Each shoulder motor of a two-armed robot is held in the chest by one of these. Two are used per robot, 100 a year, and one design must serve left and right.

Datum: the motor's axis, on the ring's outer face.
- Motor: 92 mm body passing inward through the ring, 110 mm collar on the outer face, eight M4 screws on a 102 mm circle, the first 22.5° from straight back.
- Chest plate behind: front face at 62 mm, with a groove 2 mm deep cut to suit the ring. M4x12 screws from behind at 0 and ±45 mm in height, which reach 6.2 mm into the ring.
- Front cover: stands on the ring 57 mm ahead, M4 at ±44 mm.
- Neck frame 57 mm above, M4 at 38 mm ahead and behind; bottom cover 57 mm below, M4 at 38 mm behind.
- Peak motor torque 204 Nm; 27 kg of arm and load hang 140 mm outboard. With the arm out sideways, its second shoulder motor adds up to 204 Nm about the fore-and-aft axis.

Everything but the motor screws onto this piece from its edges, so I make it a square-edged plate, 121 x 114 mm, with a bore in the middle. It is symmetrical top to bottom: turned over, the left ring is the right one.

Thickness follows from the threads. At 8 mm the motor's M4 screws get two diameters of thread, and an M4 hole in the edge keeps 2 mm of metal on each side. With the arm out sideways, the weight's 37 Nm and the second motor's 204 Nm twist the ring between motor and chest plate. On a section of 8 x 114 mm these 241 Nm make some 100 MPa of shear; 6061-T6 yields at about 140.

The bore is 92.05 mm with a 0.5 mm lead-in, so it centres the motor. It leaves 11 mm of metal at the narrowest place. The rear edge stands 2 mm deep in the chest plate's groove, which takes the sideways forces. The motor's 204 Nm tries to peel that joint open; about its lower edge the top screw sees some 1.5 kN. On the 6.2 mm that it reaches into the ring, some 39 mm² of thread carry this at 38 MPa of shear, which 6061-T6 bears three times over. These three threads are 10 mm deep, so that no screw runs out of thread.

Milled from 6061 plate in two set-ups, with the edge holes drilled after, and anodised.

The part in CadQuery (millimetres):

```python
"""Chest ring, drawn lying flat: the motor's axis is z, the outer face lies on z = 0 and looks along +z, x runs to the rear, and y is the height (up on the left ring, down on the right)."""

import cadquery as cq

PITCH = {2: 0.4, 2.5: 0.45, 3: 0.5, 4: 0.7, 5: 0.8, 6: 1.0, 8: 1.25, 12: 1.75}
LEAD_IN = 0.5
GROOVE = 2
LARGE = dict(mount_pcd=102, m=4, n=8, body=92)
CHEST_BACK_Y = 62
CHEST_RING_T = 8
CHEST_HALF = 57
CHEST_SCREW = 44
CHEST_TOP_SCREW = 38
CHEST_RING_SCREWS = (-45, 0, 45)


def both(half):
    return -half, half


def tapped(body, face, places, m, depth):
    """Blind threads along the middle of a side face; the tap drill runs three pitches further."""
    for d, length in ((m, depth), (round(m - PITCH[m], 2), depth + 3 * PITCH[m])):
        body = (
            body.faces(face)
            .workplane(origin=(0, 0, -CHEST_RING_T / 2))
            .pushPoints([(u, 0) for u in places])
            .hole(d, length)
        )
    return body


end, t = CHEST_BACK_Y + GROOVE, CHEST_RING_T

# A locating bore with its lead-in
ring = (
    cq.Workplane("XY")
    .box(end + CHEST_HALF, 2 * CHEST_HALF, t, centered=(False, True, False))
    .translate((-CHEST_HALF, 0, -t))
    .faces(">Z")
    .workplane(origin=(0, 0, 0))
    .hole(LARGE["body"] + 0.05)
    .faces(">Z")
    .edges("%CIRCLE")
    .chamfer(LEAD_IN)
    .edges("|Z and <X")
    .fillet(5)
)

# The bolt circle straddles the x axis
ring = (
    ring.faces(">Z")
    .workplane(origin=(0, 0, 0))
    .polarArray(LARGE["mount_pcd"] / 2, 180 / LARGE["n"], 360, LARGE["n"])
    .hole(LARGE["m"])
)

ring = tapped(ring, ">X", CHEST_RING_SCREWS, 4, 10)
ring = tapped(ring, "<X", both(CHEST_SCREW), 4, 8.5)
for side in (">Y", "<Y"):
    ring = tapped(ring, side, both(CHEST_TOP_SCREW), 4, 8.5)

result = ring
```
